Close the front end of a hospital cart, from its underside up to the next panel. Staff bump it with their shoes and wipe it with disinfectant. It carries nothing else. There are mains parts inside, so a metal panel must be earthed, through its screws into the bare, earthed ribs.

Measure from the floor under the column, with y toward this end. Two upright ribs, 10 mm thick and centred 210 mm either side of the middle, present vertical edges at y 443. Below height 202 these edges curve inward on a 138 mm radius, and they end 185 mm above the floor. M4 threads wait in the edges at heights 252, 442 and 632. The panel above starts at height 660. Side covers begin 228 mm either side of the middle. The castor wheels reach y 233 under the cart.

Keep within y 450, screw heads apart, and at least 50 mm off the floor. The lower edge must not catch on cables or feet. Ten a year.

A panel that is curved one way only can be rolled from flat sheet, so ten a year need no tool. I use 2 mm 5052-H32, which rolls without cracking and doesn't rust where the coat gets scratched.

The sheet drops straight down the ribs, then turns under the cart on a 140 mm outside radius and ends in a short flat at y 295. That leaves 62 mm to the wheels. The low edge lies flat under the cart, 62 mm above the floor, where a shoe meets the curve first. The ribs don't reach round the curve, but the curve itself stiffens the sheet across the span between them.

It is 455 mm wide, half a millimetre short of each side cover, and stops half a millimetre below the next panel. Six 5 mm holes for M4 screws leave play for the error of rolling. White powder coat finishes it, but the seats under the screw heads are masked, so that the screws earth the panel.

The model, in CadQuery:

```python
"""Far skin."""

import cadquery as cq

CLEAR = {2: 2.4, 3: 3.4, 4: 4.5, 5: 5.5, 6: 6.6, 8: 9, 12: 13}
SEAM = 0.5
BASE_HALF, BASE_FAR, BASE_LOW, SKIN = 228, 445, 62, 2
FAR_SKIN = [(295, BASE_LOW), (BASE_FAR, BASE_LOW, 140), (BASE_FAR, 659.5)]
SKIN_SCREWS = {"far": [(1, 190), (1, 380), (1, 570)]}  # leg, distance along it
RIB_X = 210

# A rolled sheet along a path in the side view, with its screw holes.
(near, _), (_, _, bend), (_, top) = FAR_SKIN
skin = (
    cq.Workplane("YZ")
    .moveTo(near, BASE_LOW)
    .lineTo(BASE_FAR - bend, BASE_LOW)
    .tangentArcPoint((BASE_FAR, BASE_LOW + bend), relative=False)
    .lineTo(BASE_FAR, top)
    .lineTo(BASE_FAR - SKIN, top)
    .lineTo(BASE_FAR - SKIN, BASE_LOW + bend)
    .tangentArcPoint((BASE_FAR - bend, BASE_LOW + SKIN), relative=False)
    .lineTo(near, BASE_LOW + SKIN)
    .close()
    .extrude(BASE_HALF - SEAM, both=True)
)

holes = (
    cq.Workplane("XZ", origin=(0, BASE_FAR, 0))
    .pushPoints([(x, BASE_LOW + along) for _, along in SKIN_SCREWS["far"] for x in (-RIB_X, RIB_X)])
    .circle((CLEAR[4] + 0.5) / 2)
    .extrude(SKIN)
)

result = skin.cut(holes)
```
